Leaves drawn into a fan must be cut up just before they reach its impeller, by a blade that turns with it at 10,000 rpm, anticlockwise seen from above. The blade sits on an 8 mm shaft, held between a 30 mm flange above and a 21 mm washer below, and three 4 mm dowels on a 22 mm circle pass down through it from the flange. The impeller's vanes leave it a space 90 mm across, and the leaves arrive from below through a 91 mm opening, damp and mixed with grit and small stones. Two blades a year.

Grit and stones decide the material: 420 stainless steel, hardened to 50 HRC, holds an edge and doesn't rust on wet leaves. A flat 3 mm blank can be cut by laser; only the bore and the cutting edges are ground after hardening.

Three arms reach out to 85 mm across, nearly the whole opening. They taper from a hub 34 mm across to 9 mm at the tip. Each leading edge is ground at 30 degrees from a radius of 20 mm outward, with the sharp side down, where the leaves arrive.

At this speed centring matters most. The bore is 8.04 mm, so the blade of about 34 g can sit only 0.02 mm off centre, which pulls with about 1 N. The dowels' holes are 4.6 mm: they drive the blade and take its blows, but can't pull it off centre. Centred by those holes alone, it could sit 0.3 mm off and pull with 11 N.

The model, in CadQuery:

```python
"""Shredder blade. Its ground bore alone centres it; the dowels stand free in their holes, and bear its blows."""

import math
import cadquery as cq

BLADE_D = 84
BLADE_T = 3
BLADE_BORE = 8.04
FLANGE_D = 30
DRIVE_PINS = 22
PIN_FREE = 4.6
BLADE_EDGE = 6
BLADE_ROOT = 20
BLADE_BEVEL = 30

arm = (
    cq.Workplane("XY")
    .polyline([(0, -9), (BLADE_D / 2, -3), (BLADE_D / 2, BLADE_EDGE), (0, BLADE_EDGE)])
    .close()
    .extrude(BLADE_T)
)
bevel = (
    cq.Workplane("YZ")
    .workplane(offset=BLADE_ROOT)
    .polyline([(BLADE_EDGE, 0), (BLADE_EDGE, BLADE_T), (BLADE_EDGE - BLADE_T / math.tan(math.radians(BLADE_BEVEL)), BLADE_T)])
    .close()
    .extrude(BLADE_D / 2)
)
arm = arm.cut(bevel)  # the leading edges are ground

blade = cq.Workplane("XY").circle(FLANGE_D / 2 + 2).extrude(BLADE_T)
for k in range(3):
    blade = blade.union(arm.rotate((0, 0, 0), (0, 0, 1), 120 * k))

blade = (
    blade.faces(">Z")
    .workplane(origin=(0, 0, 0))
    .hole(BLADE_BORE)
    .polarArray(DRIVE_PINS / 2, 60, 360, 3)
    .hole(PIN_FREE)
)

result = blade
```
